A twine canister, rolled from 1.5 mm sheet to 176 mm in diameter, circles a tree at 30 turns a minute and has a 3 mm lid that is taken off by hand at every refill. Two of these parts, opposite each other at the canister's open end, each hold an M8 stud 100 mm from its axis, over which the lid's 9 mm hole and a wing nut go. The 2 kg spool presses on the lid with about 20 N in an emergency stop, all of it works in rain and dust, and with two canisters on a machine 24 are needed a year.

The spool's push is tiny. What the lug must stand is a wing nut tightened by hand at every refill, so thread and weld matter more than strength.

Laser-cut S235 plate, 8 mm thick, gives the stud a full diameter of thread. The stud is an M8 bolt screwed in from behind and locked, and the lid closes against the lug's flat face.

The inner edge is cut to the canister's 88 mm radius, so the lug seats on the thin shell without a gap and has about 30 mm of edge to weld. Its sides draw in to a 12 mm radius round the thread, which leaves 8 mm of steel outside it. The stud's centre is 12 mm from the shell, enough for a 13 mm hexagon head to turn.

The model, in build123d:

```python
"""Lid lug."""

import math
from functools import cache
from build123d import *

ROOT_T = 8
CAN_D = 176
LID_LUG_R = 100
LID_EAR = 12


def wrap(*corners):
    """The outline drawn tight round corners (x, y) and circles (x, y, r), anticlockwise. A negative r is a hollow."""
    corners = [(*c, 0)[:3] for c in corners]
    ways = [math.atan2(b[1] - a[1], b[0] - a[0]) + math.asin((a[2] - b[2]) / math.dist(a[:2], b[:2])) for a, b in zip(corners, corners[1:] + corners[:1])]
    on = lambda c, way: Vector(c[0] + c[2] * math.sin(way), c[1] - c[2] * math.cos(way))
    edges = []
    for k, c in enumerate(corners):
        if c[2]:
            sweep = math.copysign((math.copysign(1, c[2]) * (ways[k] - ways[k - 1])) % math.tau, c[2])
            edges.append(Edge.make_three_point_arc(on(c, ways[k - 1]), on(c, ways[k - 1] + sweep / 2), on(c, ways[k])))
        edges.append(Edge.make_line(on(c, ways[k]), on(corners[(k + 1) % len(corners)], ways[k])))
    return Face(Wire(edges))


def holes(d, points):
    with Locations(*points):
        Circle(d / 2, mode=Mode.SUBTRACT)


@cache
def make_lid_lug():  # drawn about the canister's axis
    with BuildPart() as eye:
        with BuildSketch():
            add(wrap((CAN_D / 2 - 8, -16), (LID_LUG_R, 0, LID_EAR), (CAN_D / 2 - 8, 16)))
            Circle(CAN_D / 2, mode=Mode.SUBTRACT)
            holes(8, [(LID_LUG_R, 0)])
        extrude(amount=ROOT_T)
    return eye.part


result = make_lid_lug()
```
